- Petrol tank of an engine-driven backpack machine: at least 1.8 L, filled while the machine stands on the ground.
- Datum: the shelf it stands on, its centreline and its rear edge; x right, y forward.
- Two M6 screws come up through the shelf at x ±72, y 68. No petrol may reach them.
- The engine housing hangs above: 94 mm over the shelf out to x ±42, rising to 111 mm at ±70 and beyond. At the sides it ends at y 4, in a lower edge 113.5 mm over the shelf and rounded by 20 mm. It shakes; keep 5 mm clear. Other parts begin at y 125.
- Cap: 5 mm pitch thread, bore 40.8 mm, groove 44.6 mm, skirt 19 mm deep; seals on the neck's end.
- Hoses and vent: a grommet for a 16 mm hole, below a housing window at x -100 to -76, y 80 to 120.
- Full tank about 1.9 kg; 10 g shocks.
- 30,000 a year.

A closed vessel for petrol at this volume is blow moulded in HDPE, with a 3 mm wall and rounded edges. It holds about 2.1 L to the brim.

The top follows the housing: a saddle 88.5 mm above the shelf in the middle, rising to 102 mm at the sides. That keeps more than 5 mm clear and uses the space beside the sump. The filler leans back, 30° above the horizontal, so a can reaches it from behind. Its neck is 40 mm across and carries two turns of thread 2 mm high.

For the screws, two blind pockets of 12 mm rise 14 mm into the floor and take closed brass inserts, so the thread never meets petrol. At 10 g straight up each holds 1.9 × 98 / 2 = 93 N. Thrown forward, the tank tips about its front edge, 42 mm from the screws, with its weight about 52 mm up: each then holds 186 × 52 / 42 / 2 = 115 N. Only the blown wall surrounds them, so they need a pull-out and leak test.

Panels on the rear and sides stand 5 mm proud on sloping flanks. The 16 mm grommet hole is drilled after moulding.

The model, in CadQuery:

```python
"""Fuel tank. Z counts up from the ground; the shelf is at BASE_Z."""

import cadquery as cq
from math import atan2, copysign, cos, hypot, radians, tan

SIDES = (1, -1)
BASE_Z = 30
TANK_WALL, TANK_TOP, SADDLE_Z, TANK_EDGE_R = 3, 132, 118.5, 6
TANK_FRONT = [(42, BASE_Z + 9, 8), (52, BASE_Z, 8), (140, BASE_Z), (140, TANK_TOP), (67, TANK_TOP, 12), (42, SADDLE_Z, 12)]  # a channel below, a saddle for the sump above
TANK_SHOULDER, PANEL_H, PANEL_FLANK = 120, 5, 36
TANK = [
    (BASE_Z - 5, [(61, 11, 30), (95, 24, 14), (114, 116, 10)]),
    (TANK_SHOULDER, [(70, 10, 30), (116, 17, 14), (135, 122, 10)]),
    (TANK_TOP + 5, [(70, 10.3, 30), (115.5, 17.5, 14), (134.5, 121.5, 10)]),
]
TANK_REAR_Y = 10.3
TANK_REAR = cq.Plane((0, TANK_REAR_Y, 0), (1, 0, 0), (0, -1, 0))
TANK_SIDE = cq.Plane((107, 20, 80), (19, 100, 0), (100, -19, -23))
SIDE_PANEL = [(6, -39, 8), (88, -39, 8), (93.5, 44, 8), (4, 44, 8)]
REAR_PANEL = [(-62.5, 59, 8), (62.5, 59, 8), (75, 101.5, 8), (-66.5, 101.5, 8)]  # its left corner keeps out from under the filler
TANK_SLOT, SLOT_DEPTH = (102, 8.6, 4, (0, 106.5)), 2.3
TANK_SCREWS, TANK_POCKET, GROMMET_AT, GROMMET_D = [(s * 72, 68) for s in SIDES], (12, 14), (-88, 92), 16
NECK_R = 20
NECK_PITCH = 5
NECK_TILT = 30
THREAD_H = 2
THREAD_FLANK = 20
CAP_GROOVE = 1.6
THREAD_START = -17
NECK = cq.Location((-87, -33, 143), (1, 0, 0), 90 - NECK_TILT)


def slope(angle):
    return tan(radians(angle))


def both(points):
    """The right half of an outline, and its mirror image."""
    return points + [(-x, *rest) for x, *rest in reversed(points)]


def outline(points, inset=0):
    """A closed counterclockwise outline through corners (x, y) or (x, y, radius), moved in by inset."""
    at = [cq.Vector(*p[:2]) for p in points]
    corners = []
    for before, here, after, point in zip(at[-1:] + at, at, at[1:] + at[:1], points):
        a, b = (here - before).normalized(), (after - here).normalized()
        bend = atan2(a.cross(b).z, a.dot(b))
        here = here + cq.Vector(0, 0, 1).cross(a + b) * (inset / (1 + a.dot(b)))
        if len(point) > 2:
            r = max(point[2] - inset * copysign(1, bend), 0.5)
            t = r * tan(abs(bend) / 2)
            corners.append((here - a * t, here + (b - a).normalized() * (hypot(r, t) - r), here + b * t))
        else:
            corners.append((here,))
    edges = []
    for corner, after in zip(corners, corners[1:] + corners[:1]):
        if len(corner) == 3:
            edges.append(cq.Edge.makeThreePointArc(*corner))
        edges.append(cq.Edge.makeLine(corner[-1], after[0]))
    return cq.Wire.assembleEdges(edges)


def prism(points, z0, z1, draft, inset, on):
    """The outline at z0, extruded up to z1; it narrows by the draft."""
    face = cq.Face.makeFromWires(outline(points, inset))
    solid = cq.Solid.extrudeLinear(face, cq.Vector(0, 0, z1 - z0), draft)
    return cq.Workplane(obj=solid.moved(cq.Location(on) * cq.Location((0, 0, z0))))


def tank_block(inset):
    """Straight blends through the rows of the tank."""
    rows = [outline(both(points), inset).moved(cq.Location((0, 0, z))) for z, points in TANK]
    return cq.Workplane(obj=cq.Solid.makeLoft(rows, True))


def tank_panels(inset):
    """Each stands proud of the wall, on sloping flanks."""
    root = 5
    less = inset / cos(radians(PANEL_FLANK)) - root * slope(PANEL_FLANK)
    rear, side = (
        prism(points, -root, 2 * PANEL_H - inset, PANEL_FLANK, less, plane).intersect(tank_block(inset - PANEL_H))
        for points, plane in ((REAR_PANEL, TANK_REAR), (SIDE_PANEL, TANK_SIDE))
    )
    return rear.add(side).add(side.mirror("YZ"))


def tank_slot(inset):
    length, width, r, (x, z) = TANK_SLOT
    grow = inset * 2 ** 0.5
    profile = cq.Sketch().rect(length + 2 * grow, width + 2 * grow).vertices().fillet(r + grow)
    return (
        cq.Workplane(cq.Plane((x, TANK_REAR_Y - 0.5, z), (1, 0, 0), (0, 1, 0)))
        .placeSketch(profile)
        .extrude(0.5 + SLOT_DEPTH + inset, taper=45)
        .faces(">Y").edges().fillet(inset + 0.8)
    )


def tank_body(inset):
    r, depth = TANK_POCKET[0] / 2 + inset, TANK_POCKET[1] + inset
    body = tank_block(inset).intersect(prism(both(TANK_FRONT), -140, 10, 0, inset, cq.Plane.named("XZ")))
    # the rims of the faces that run straight from front to back
    body = (
        body.faces().filter(lambda f: abs(f.normalAt().y) < 1e-4)
        .edges("not |Y").fillet(TANK_EDGE_R - inset)
    )
    neck = cq.Solid.makeCylinder(NECK_R - inset, 80, cq.Vector(0, 0, 0), cq.Vector(0, 0, -1))
    body = body.union(cq.Workplane(obj=neck.moved(NECK)))
    if inset:
        # where the neck meets the tank
        body = (
            body.faces("%CYLINDER").filter(lambda f: f.Center().y < 10)
            .edges().filter(lambda e: e.Center().y > 10)
            .fillet(inset + 0.6)
        )
    pockets = (
        cq.Workplane("XY", origin=(0, 0, BASE_Z - 1))
        .pushPoints(TANK_SCREWS).circle(r).extrude(depth + 1)
        .faces(">Z").edges().fillet(3 + inset)
    )
    return body.cut(tank_slot(inset)).union(tank_panels(inset)).cut(pockets)


def thread(root, tip, width, z, turns):
    """The filler's right-hand trapezoidal thread, of that width at its tip, rising from z."""
    half = width / 2 + (tip - root) * slope(THREAD_FLANK)
    helix = cq.Wire.makeHelix(NECK_PITCH, NECK_PITCH, root, cq.Vector(0, 0, z))
    turn = (
        cq.Workplane("XZ")
        .polyline([(root, z - half), (tip, z - width / 2), (tip, z + width / 2), (root, z + half)])
        .close()
        .sweep(cq.Workplane(obj=helix), isFrenet=True)
        .val()
    )
    return [turn.moved(cq.Location((0, 0, k * NECK_PITCH))) for k in range(turns)]


def neck_thread():
    turns = thread(NECK_R - 0.2, NECK_R + THREAD_H, CAP_GROOVE - 0.2, THREAD_START, 2)
    return cq.Workplane().newObject([turn.moved(NECK) for turn in turns])


grommet_hole = (
    cq.Workplane("XY", origin=(0, 0, TANK_TOP - 5))
    .moveTo(*GROMMET_AT).circle(GROMMET_D / 2).extrude(5)
)

result = tank_body(0).union(neck_thread()).cut(tank_body(TANK_WALL)).cut(grommet_hole)
```
